The upper half of an exoskeleton's lower leg links the knee lever to a bar that slides to set the leg's length. From a datum 90 mm below the knee on the leg's middle plane, the lever's neck (32 mm front to back, 22 mm thick, leaning 1°) ends 22 mm down and has 10 mm cross sleeves 8 mm up and 12 mm down; the bar is 30 mm wide with a 36 x 4.9 mm flange, its outer face 12.5 mm inboard, and its top moves from 18 mm up to 152 mm down. A 12 x 26 mm lock block reaches the bar 168 mm down, its flange seated 5 mm inboard; a 20 mm wide cuff hoop is held by M6 54 mm down, and a 44 x 46 mm cover by four M3 at 37.5 x 39 mm, centred 7 mm down. It sees 170 N m sideways, 152 N m of it steady, 100 N m fore and aft, and sweat; we need 100 a year.

Sideways bending rules here, so I mill the shank from solid 7075-T6: a clevis above, a T-slot along the whole length. The two sleeves are 20 mm apart, so 170 N m puts 8.5 kN on each. Each clevis cheek takes half, on about 6 x 10 mm, which is 71 MPa.

At the longest setting only 58 mm of bar is left in the slot. The steady 152 N m over about 55 mm of that pries at the slot's lips with 2.8 kN, so they are 4.5 mm thick. The slot runs up through the clevis because the bar rises past the neck when the leg is short.

The body is 35 mm thick at the clevis and tapers to 17 mm. A stepped pocket behind the bar takes out metal in the thick part. A window guides the lock block, and a 1.5 mm deep groove across the outside keys the cuff hoop, so its screw doesn't have to stop it turning.

CAD program (FreeCAD, mm):

```python
"""Shank. Clevis on the knee lever above, T-slot for the shank bar below. The slot's lips take the bar's prying, 2.8 kN at the longest setting."""

import math

import FreeCAD as App
import Part
from FreeCAD import Vector

X = Vector(1, 0, 0)
Y = Vector(0, 1, 0)
XZ = App.Rotation(X, 90)
YZ = App.Rotation(Vector(1, 1, 1), 120)
SCALE_STRIP = 1.5
NECK_W = 32
NECK_END = 112
NECK_BOLTS = (82, 102)
NECK_SLEEVE = (10, 6.2, 43.8)
LEAN, LEAN_AT = 1, 90
SHANK_TOP, SHANK_END, SHANK_W, SHANK_IN, SHANK_OUT, SHANK_WEB = 20, -210, 44, -22, 13, -5
SHANK_COVER_AT = (0, -7)
SHANK_COVER_HOLES = (37.5, 39)
SHANK_POCKETS = ((-90, 60, 7), (-78, 36, 14))  # middle, length and depth
BAR_W = 30
BAR_T = 18
BAR_FLANGE = (36, 4.9)
BAR_X = -30.5
SHANK_CLAMP = -168
BAR_FACE = BAR_X + BAR_T
LOCK = (12, 26)
THIGH_CUFFS = {"Thigh": (84, 66, 40), "Medium thigh": (74, 56, 34), "Small thigh": (64, 46, 28)}
CUFFS = {name: (*radii, 136, 80, 56, 17) for name, radii in THIGH_CUFFS.items()} | {"Shin": (66, 50, 30, 114, 72, 42, 30)}
CUFF_AT = {"Thigh": (-133, -30, 150), "Shin": (-108, 10, -84)}
HOOP_W = 20
HOOP_Z = {name: CUFF_AT[name][2] + CUFFS[name][6] for name in CUFF_AT}
PITCH = {3: 0.5, 4: 0.7, 5: 0.8, 6: 1, 8: 1.25, 10: 1.5}


def corners_of(centre, spacing):
    return [(centre[0] + a * spacing[0] / 2, centre[1] + b * spacing[1] / 2) for a in (-1, 1) for b in (-1, 1)]


def outline(*corners):
    """A face with a closed outline; a corner's third number is its radius."""
    points = [Vector(corner[0], corner[1], 0) for corner in corners]
    ends, arcs = [], []
    for i, (x, y, *radius) in enumerate(corners):
        point = points[i]
        if not radius:
            ends.append((point, point))
            arcs.append(None)
            continue
        r = radius[0]
        back = (points[i - 1] - point).normalize()
        ahead = (points[(i + 1) % len(points)] - point).normalize()
        angle = back.getAngle(ahead) / 2
        start = point + back * (r / math.tan(angle))
        end = point + ahead * (r / math.tan(angle))
        middle = point + (back + ahead).normalize() * (r / math.sin(angle) - r)
        ends.append((start, end))
        arcs.append(Part.Arc(start, middle, end).toShape())
    edges = []
    for i, arc in enumerate(arcs):
        if arc:
            edges.append(arc)
        edges.append(Part.LineSegment(ends[i][1], ends[(i + 1) % len(ends)][0]).toShape())
    return Part.Face(Part.Wire(edges))


def rounded_rectangle(middle, width, length, radius):
    a, b = width / 2, length / 2
    return outline((-a, middle - b, radius), (a, middle - b, radius), (a, middle + b, radius), (-a, middle + b, radius))


def extruded(face, plane, start, amount):
    """The face turned onto a plane, from start along the plane's normal."""
    solid = face.extrude(Vector(0, 0, amount))
    solid.Placement = App.Placement(plane.multVec(Vector(0, 0, start)), plane)
    return solid


def block(xs, ys, zs):
    return Part.makeBox(*(abs(b - a) for a, b in (xs, ys, zs)), Vector(min(xs), min(ys), min(zs)))


def drilled(d, depth, way, points):
    """Holes into the face that the points lie on; way points out of it."""
    return [Part.makeCylinder(d / 2, depth, point, -way) for point in points]


def tapped(size, depth, way, points):
    """A blind thread, with three pitches of pilot hole under it."""
    return drilled(size, depth, way, points) + drilled(size - PITCH[size], depth + 3 * PITCH[size], way, points)


def bored(d, depth, way, points, lead_in=0.5):
    """A hole with a 90 degree chamfer at its mouth."""
    mouths = [Part.makeCone(d / 2 + lead_in, d / 2, lead_in, point, -way) for point in points]
    return drilled(d, depth, way, points) + mouths


LEAN_PLACE = App.Placement(Vector(0, 0, -LEAN_AT), App.Rotation(Y, LEAN))
SHANK_BOLTS = [LEAN_PLACE.inverse().multVec(Vector(0, 0, -r)) for r in NECK_BOLTS]
SHANK_COVER_SCREWS = corners_of(SHANK_COVER_AT, SHANK_COVER_HOLES)

half = SHANK_W / 2
profile = outline((SHANK_IN, SHANK_TOP), (SHANK_IN, SHANK_END), (SHANK_WEB, SHANK_END, 4), (SHANK_WEB, -136, 20), (SHANK_OUT, -66, 20), (SHANK_OUT, SHANK_TOP, 4))
shank = extruded(profile, XZ, -half, SHANK_W)

gap, floor = NECK_W / 2 + 0.05, LEAN_AT - NECK_END - 4
clevis = outline((-gap, SHANK_TOP), (-gap, floor, 6.5), (gap, floor, 6.5), (gap, SHANK_TOP))
cuts = [extruded(clevis, YZ, -SHANK_W, 2 * SHANK_W)]
for inside, reach in ((SHANK_IN, BAR_W / 2 + 0.3), (BAR_FACE - BAR_FLANGE[1] - 0.1, BAR_FLANGE[0] / 2 + 0.05)):
    cuts.append(block((inside, BAR_FACE), (-reach, reach), (SHANK_END, SHANK_TOP)))
for middle, length, depth in SHANK_POCKETS:
    cuts.append(extruded(rounded_rectangle(middle, 26, length, 6.5), YZ, BAR_FACE, depth))
# window for the lock block
cuts.append(extruded(rounded_rectangle(SHANK_CLAMP, LOCK[0] + 0.1, LOCK[1] + 0.1, 3.3), YZ, BAR_FACE, BAR_T))
# keys the shin hoop
key = (HOOP_W + 0.3) / 2
cuts.append(block((SHANK_OUT - SCALE_STRIP, SHANK_OUT + SCALE_STRIP), (-half, half), (HOOP_Z["Shin"] - key, HOOP_Z["Shin"] + key)))
cuts += tapped(6, 14, X, [Vector(SHANK_OUT - SCALE_STRIP, 0, HOOP_Z["Shin"])])
cuts += tapped(3, 6, X, [Vector(SHANK_OUT, *at) for at in SHANK_COVER_SCREWS])
cuts += bored(NECK_SLEEVE[0], SHANK_W, -Y, [Vector(at.x, -half, at.z) for at in SHANK_BOLTS], 0.3)

for tool in cuts:
    shank = shank.cut(tool)

result = shank.removeSplitter()
Part.show(result)
```
